One turn of the crank moves this rotary table by 10 degrees, and the user has to read fractions of that at the crank. Design the dial.

It sits on a 9.98 mm shaft. Lengths are from the outer face of the fixed collar beside it, which is 36 mm across and has a reading mark up to its edge. A thrust washer, 16 mm across and 1 mm thick, lies on that face. The handwheel's hub, 26 mm across, bears on the dial's far side at 14.2 mm, and 410 N of thrust passes through the dial between the two.

The user must be able to set zero at any crank position, with oily fingers, and fix it there without marking the shaft. Readings must be better than a quarter of a degree. We build 1,500 a year.

Sixty lines divide 10 degrees into steps of 10 minutes of arc. On a 36 mm diameter, flush with the collar, they stand 1.9 mm apart, which is easy to read. Every sixth line is longer and marks a whole degree. Without figures the ten long lines are alike, and a user who miscounts them is a whole degree out, where a quarter is allowed. So the figures 1 to 9, 3 mm high, are engraved between the ends of the long lines and the knurl; the set screw's hole stands over the tenth long line and marks zero. The figures are upright to a user at the handwheel and count up as the crank turns clockwise. Their straight strokes are cut with the same vee as the lines.

The washer would hold the dial 1 mm off the collar and leave a gap to read across. So I sink a recess, 17 mm wide and 0.8 mm deep, into that face. The thrust still goes through the washer, while the scale comes within 0.2 mm of the mark.

The body is 14 mm long, turned from free-cutting steel and left bright so that the engraving shows. A 4.5 mm band of straight knurl at the handwheel end gives the fingers a hold. A radial M4 hole at mid-length takes a brass-tipped set screw, which grips the shaft at any angle without bruising it.

The model, in FreeCAD:

```python
"""Dial. z = 0 is its face towards the collar, 0.2 mm off it; +z runs to the handwheel."""

import FreeCAD as App
import Part
from FreeCAD import Vector
from math import pi, radians, tan

EDGE = 0.5  # chamfer of the rim at the handwheel end
TICK_DEPTH, TICK_ANGLE = 0.15, 60
KNURL_PITCH, KNURL_DEPTH = 1, 0.3
SHAFT_D = 10
THRUST_T = 1
DIAL_D, DIAL_L, DIAL_KNURL, DIAL_GAP = 36, 14, 4.5, 0.2
DIAL_TICKS, DIAL_TICK_L = 60, {6: 4.5, 1: 2.5}  # 10 minutes of arc each
DIAL_RECESS = 17
DIAL_SCREW = 4
DIAL_SCREW_AT = 7
FIGURE_H, FIGURE_GAP = 3, 0.2  # each stroke stops short of its corners by the gap
FIGURES = "bc", "abged", "abgcd", "fgbc", "afgcd", "afgedc", "abc", "abcdefg", "abcdfg"  # strokes of 1 to 9
Z = Vector(0, 0, 1)


def prism(points, height):
    return Part.Face(Part.makePolygon(points + points[:1])).extrude(Z * height)


def tick_length(i, lengths):
    return next(length for every, length in lengths.items() if i % every == 0)


def tick(length):
    """An engraved vee along +z, in a face that looks along +x."""
    half = 2 * TICK_DEPTH * tan(radians(TICK_ANGLE / 2))
    return prism([Vector(-TICK_DEPTH, 0, 0), Vector(TICK_DEPTH, -half, 0), Vector(TICK_DEPTH, half, 0)], length)


def rim_scale(d, count, lengths):
    vees = {length: tick(length).translated(Vector(d / 2, 0, 0)) for length in lengths.values()}
    return [vees[tick_length(i, lengths)].rotated(Vector(), Z, 360 / count * i) for i in range(count)]


def knurl(d, start, end):
    """The grooves of a straight knurl."""
    r = d / 2
    groove = prism(
        [
            Vector(r - KNURL_DEPTH, 0, start),
            Vector(r, -KNURL_DEPTH, start),
            Vector(r + KNURL_DEPTH, 0, start),
            Vector(r, KNURL_DEPTH, start),
        ],
        end - start,
    )
    count = round(pi * d / KNURL_PITCH)
    return [groove.rotated(Vector(), Z, 360 / count * i) for i in range(count)]


def figures(d, at):
    """The engraved figures of the whole degrees, upright to a reader at the handwheel."""
    half = FIGURE_H / 2  # also the width
    upright = tick(half - 2 * FIGURE_GAP).translated(Vector(0, 0, FIGURE_GAP))
    level = upright.rotated(Vector(), Vector(1, 0, 0), -90)
    places = {
        "a": (level, -half / 2, -half),  # top, towards the collar
        "b": (upright, -half / 2, -half),  # right
        "c": (upright, -half / 2, 0),
        "d": (level, -half / 2, half),  # foot
        "e": (upright, half / 2, 0),  # left
        "f": (upright, half / 2, -half),
        "g": (level, -half / 2, 0),  # middle
    }
    strokes = {name: vee.translated(Vector(d / 2, y, at + z)) for name, (vee, y, z) in places.items()}
    step = 360 / (len(FIGURES) + 1)  # the set screw's hole stands for zero
    return [strokes[name].rotated(Vector(), Z, step * i) for i, names in enumerate(FIGURES, 1) for name in names]


dial = Part.makeCylinder(DIAL_D / 2, DIAL_L)
dial = dial.makeChamfer(EDGE, [e for e in dial.Edges if e.CenterOfMass.z > DIAL_L - 1e-3])
dial = dial.cut(Part.makeCylinder(SHAFT_D / 2, DIAL_L))
dial = dial.cut(Part.makeCylinder(DIAL_RECESS / 2, THRUST_T - DIAL_GAP))
dial = dial.cut(Part.makeCylinder(DIAL_SCREW / 2, DIAL_D, Vector(0, 0, DIAL_SCREW_AT), Vector(1, 0, 0)))
dial = dial.cut(knurl(DIAL_D, DIAL_L - DIAL_KNURL, DIAL_L))
dial = dial.cut(rim_scale(DIAL_D, DIAL_TICKS, DIAL_TICK_L))
dial = dial.cut(figures(DIAL_D, DIAL_SCREW_AT))  # in line with the set screw's hole

result = dial
Part.show(result)
```
